Two of these fix a bent steel lever to a thin wing shaft inside a toy.

- The shaft is 3 mm in diameter, with a flat 1.2 mm from its axis and 6 mm long under each collar.
- The lever's face lies 6 mm from the shaft axis, on the side opposite the flat. It is 1 mm thick and 8 mm wide, with 3.2 mm holes 10 mm apart along the shaft, one hole for each collar.
- The lever's bend begins 4 mm from the first hole's centre.
- Screws available: M3 x 5 pan head for the lever, M3 x 5 set screw for the shaft.
- Torque: up to 0.36 N m, shared by the two.
- Pupils fit them by hand and may take them off again.
- 20,000 a year.

The lever wants a flat seat 6 mm from the axis, and 12 mm hexagon bar supplies it without milling. Brass C360 turns and taps cleanly; the collar is then nickel-plated.

A single M3 hole tapped right across does two jobs: the lever's screw enters from one side and the set screw from the other. The wall is 4.5 mm thick. The lever's screw reaches 4 mm into it and stops short of the shaft. The set screw has the wall's full thread and stands only 0.2 mm proud when tight.

The collar is 8 mm long. It ends where the lever's bend begins and leaves 2 mm to its neighbour. The bore is 3.05 mm, a close sliding fit, with small lead-in chamfers.

Each collar carries 0.18 N m. The flat is 1.8 mm wide, so turning past it means lifting the set screw with about 180 / 0.9 = 200 N at its edge. How tightly pupils set it is to be tested.

The part in CadQuery (millimetres):

```python
"""Collar. The cross hole takes the lever's screw on one side and the set screw on the other."""

import math
import cadquery as cq

M3 = 3
COLLAR_AF, COLLAR_W, COLLAR_BORE = 12, 8, 3.05
COLLAR_BEVEL, COLLAR_LEAD = 1, 0.3


def turned(*outline):
    """A round piece, from the (radius, z) points of its half section."""
    return cq.Workplane("XZ").polyline(outline).close().revolve(360, (0, 0, 0), (0, 1, 0))


def hexagon(af, height, bevel):
    """Hexagon bar on z = 0 with its corners turned off at both ends."""
    r = af / 2
    corner = r / math.cos(math.radians(30))
    ends = corner - bevel
    return (
        cq.Workplane("XY")
        .polygon(6, 2 * corner)
        .extrude(height)
        .intersect(turned((0, 0), (ends, 0), (ends + height / 2, height / 2), (ends, height), (0, height)))
    )


cross_hole = (
    cq.Workplane("XZ", origin=(0, 0, COLLAR_W / 2))
    .circle(M3 / 2)
    .extrude(COLLAR_AF, both=True)
)

result = (
    hexagon(COLLAR_AF, COLLAR_W, COLLAR_BEVEL)
    .cut(cq.Workplane("XY").circle(COLLAR_BORE / 2).extrude(COLLAR_W))
    .edges("%CIRCLE")
    .edges(cq.selectors.RadiusNthSelector(0))
    .chamfer(COLLAR_LEAD)
    .cut(cross_hole)
)
```
